- Covers the electronics on a spraying drone's frame; lifts straight off for service.
- Datum: frame centre at arm-axis height; nose toward −y, z up.
- Frame reaches radius 402 mm at its four 45° corners and z +31.5. Units on it reach +56.5, leads +90 near the middle.
- Four arm fittings, 56.5 mm diameter, leave at 45°. Hand nuts start at radius 414.
- Camera 154 x 52, centred at z +1, face at y −272.
- Tail: a 280 mm wide battery slides out, top at z −34. A 6.35 mm lever at x 96 moves between z −15 and +30.
- Posts with M4 threads: y ±137, z −10, about 295 either side, leaning inward 3.15°, their faces turned about 12° toward y 0.
- Level antenna, 72 x 7, at y −82; M3 screws at x ±22; its lead leaves the middle of its underside.
- A 24 GHz radar looks ahead through it.
- Blade tips sweep in to radius 377 at z +140.
- Sun, rain, pesticide. 200 a year.

The radar rules out metal, and the sun favours ASA. At 200 a year a shell this large doesn't repay an injection mould, so it is vacuum-formed from 2 mm sheet, which draws down to about 1.4 mm. Facets with blended creases stiffen that thin wall.

The skirt leans with the posts, and that lean also frees the shell from its tool. Apart from four screw holes, every side opening is a notch that runs out at the rim, so the canopy lifts off past arms, camera and lever. The arm notches are 68 mm wide, which leaves 5.7 mm either side of a fitting. The battery's notch rises 16 mm above the pack.

The antenna sits on a flat 8 mm below the crown. That flat runs out through the front slope, so it holds no water and makes no undercut.

The four side holes are 6 mm, for shoulder screws of 5.5 mm that tighten on the posts and don't squeeze the plastic.

CAD program (build123d, mm):

```python
"""Canopy. The brief's datum, the arms' axis, lies at z = 583 here."""

import functools
import math
from build123d import *

CLEAR = {3: 3.4, 4: 4.5, 5: 5.5, 6: 6.6}
CROSS_BEAM_WINDOWS = (-96, 0, 96)
ROOT_FACE = 413
CANOPY_RIM = 550
CANOPY_TOP = 718
CANOPY_WALL = 1.4
CANOPY_BLEND = (10, 12)
CANOPY = [[(x, y, CANOPY_RIM) for x, y in ((88, -266), (261, -323), (323, -261), (268, -15), (323, 261), (261, 323), (180, 286), (150, 283))],
          [(86, -260, 630), (257, -318, 632), (318, -257, 638), (261, -15, 662), (318, 256, 630), (256, 318, 630), (177, 279, 638), (148, 277, 636)],
          [(78, -204, 668), (190, -250, 670), (236, -200, 673), (205, -45, 686), (236, 125, 673), (190, 165, 680), (110, 135, 692), (84, 130, 682)],
          [(x, y, CANOPY_TOP) for x, y in ((56, -130), (100, -138), (126, -118), (128, -78), (124, -35), (102, 5), (70, 28), (44, 32))],
          [(x, y, CANOPY_TOP) for x, y in ((40, -108), (78, -112), (98, -100), (100, -72), (96, -42), (80, -14), (56, 2), (34, 5))]]
ARM_NOTCH_W, NOTCH_TOP, CAMERA_NOTCH_W, CAMERA_NOTCH_R = 68, 614, 162, 16
TAIL_NOTCHES = [(0, 300, 565), (CROSS_BEAM_WINDOWS[-1], 18, NOTCH_TOP)]  # x, width and top: the pack's way, and a slot for the latch's tail
ANTENNA_Y = -82
ANTENNA_D = 72
ANTENNA_SEAT = 710
ANTENNA_SCREW_X = 22
CANOPY_SCREW_Y, CANOPY_SCREW_Z, SKIRT_DRAFT = 137, 573, 3.15
CANOPY_HOLE = 6
CAMERA_FRONT = -272
UNDER = (Align.CENTER, Align.CENTER, Align.MAX)


def bore(d, start, way, depth, tip=0):
    """Takes a hole out of the part being built; tip is the length of the drill's point."""
    at = Plane(start, z_dir=way)
    outline = [(0, 0, 0), (d / 2, 0, 0), (d / 2, 0, depth), (0, 0, depth + tip)]
    add(at * Solid.revolve(Face(Wire.make_polygon(outline)), 360, Axis.Z), mode=Mode.SUBTRACT)


def faceted(half_rings, blend, wall=0.0):
    """A solid through rings of corners, mirrored in x, with its creases blended round the rings and between them. With wall: the room inside."""
    def eased(before, corner, after, reach):
        first, last = (corner + (p - corner) * min(reach / (p - corner).length, 0.45) for p in (before, after))
        return first, corner, last

    rings = [[Vector(*p) for p in half] + [Vector(-x, y, z) for x, y, z in half[::-1]] for half in half_rings]
    rings = [[p for i, c in enumerate(ring) for p in eased(ring[i - 1], c, ring[(i + 1) % len(ring)], blend[0])] for ring in rings]
    net = [rings[0]]
    for below, ring, above in zip(rings, rings[1:], rings[2:]):
        before, _, after = zip(*(eased(*column, blend[1]) for column in zip(below, ring, above)))
        net += [list(before), ring, list(after)]
    net.append(rings[-1])
    count = len(net[0])
    if wall:
        def inward(j, i):
            cells = [(net[b + 1][(a + 1) % count] - net[b][a]).cross(net[b + 1][a] - net[b][(a + 1) % count]).normalized()
                     for b in (j - 1, j) if 0 <= b < len(net) - 1 for a in (i - 1, i)]
            mean = sum(cells, Vector()) / len(cells)
            return mean * (-wall / mean.dot(mean))

        net = [[p + inward(j, i) for i, p in enumerate(row)] for j, row in enumerate(net)]
        for row in (net[0], net[-1]):
            level = max(p.Z for p in row)
            row[:] = [Vector(p.X, p.Y, level) for p in row]
    around = [span for i in range(0, count, 3) for span in ((i, i + 1, i + 2), (i + 2, (i + 3) % count))]
    upward = [(0, 1)] + [span for j in range(1, len(net) - 1, 3) for span in ((j, j + 1, j + 2), (j + 2, j + 3))]
    faces = [Face.make_bezier_surface([[net[j][i] for j in rows] for i in span]) for span in around for rows in upward]
    caps = [Face(Wire([Edge.make_bezier(*(row[i] for i in span)) for span in around])) for row in (net[0], net[-1])]
    return Solid(Shell(faces + caps)).fix()


def antenna_dish(wall=0.0):
    """The flat seat for the antenna, with a ramp behind it; it runs out through the front slope."""
    half, rise = ANTENNA_D / 2 + 1, 16
    rims = [Wire.make_polygon([(side * (half + 2.5 * up), y, ANTENNA_SEAT - wall + up) for side, y in
                               ((1, ANTENNA_Y - 90), (1, ANTENNA_Y + half + 4 * up), (-1, ANTENNA_Y + half + 4 * up), (-1, ANTENNA_Y - 90))]) for up in (0, rise)]
    return Solid.make_loft(rims, ruled=True)


def canopy_room(below=2):
    """The inside of the canopy, carried on below its rim."""
    skirt = [tuple(r + (r - s) * below / (shoulder[2] - CANOPY_RIM) for r, s in zip(rim, shoulder)) for rim, shoulder in zip(*CANOPY[:2])]
    return faceted([skirt, *CANOPY[1:]], CANOPY_BLEND, CANOPY_WALL) - antenna_dish(CANOPY_WALL)


@functools.cache
def canopy_screws():
    """Where the four side screws meet the skirt: planes on its outside, z outward."""
    skin, seats = faceted(CANOPY, CANOPY_BLEND), []
    for end in (-1, 1):
        point, normal = max(skin.find_intersection_points(Axis((0, end * CANOPY_SCREW_Y, CANOPY_SCREW_Z), (1, 0, 0))), key=lambda hit: hit[0].X)
        for side in (1, -1):
            way = Vector(side * normal.X, normal.Y, 0).normalized() + Vector(0, 0, math.tan(math.radians(SKIRT_DRAFT)))
            seats.append(Plane((side * point.X, point.Y, point.Z), Vector(0, 0, 1).cross(way), way))
    return seats


with BuildPart() as canopy:
    add(faceted(CANOPY, CANOPY_BLEND))
    add(antenna_dish(), mode=Mode.SUBTRACT)
    add(canopy_room(), mode=Mode.SUBTRACT)
    with Locations((0, 0, NOTCH_TOP)), PolarLocations(ROOT_FACE, 4, 45):
        Box(40, ARM_NOTCH_W, 80, align=UNDER, mode=Mode.SUBTRACT)
    with BuildSketch(Plane.XZ.offset(-CAMERA_FRONT + 10)):
        with Locations((0, NOTCH_TOP - 50)):
            RectangleRounded(CAMERA_NOTCH_W, 100, CAMERA_NOTCH_R)
    extrude(amount=-32, mode=Mode.SUBTRACT)
    for x, width, top in TAIL_NOTCHES:
        with Locations((x, CANOPY[0][-1][1], top)):
            Box(width, 30, 80, align=UNDER, mode=Mode.SUBTRACT)
    for seat in canopy_screws():
        bore(CANOPY_HOLE, seat.origin + seat.z_dir * 3, -seat.z_dir, 8)
    for x, d in ((-ANTENNA_SCREW_X, CLEAR[3]), (0, 10), (ANTENNA_SCREW_X, CLEAR[3])):
        bore(d, (x, ANTENNA_Y, ANTENNA_SEAT + 1), (0, 0, -1), 5)

result = canopy.part
```
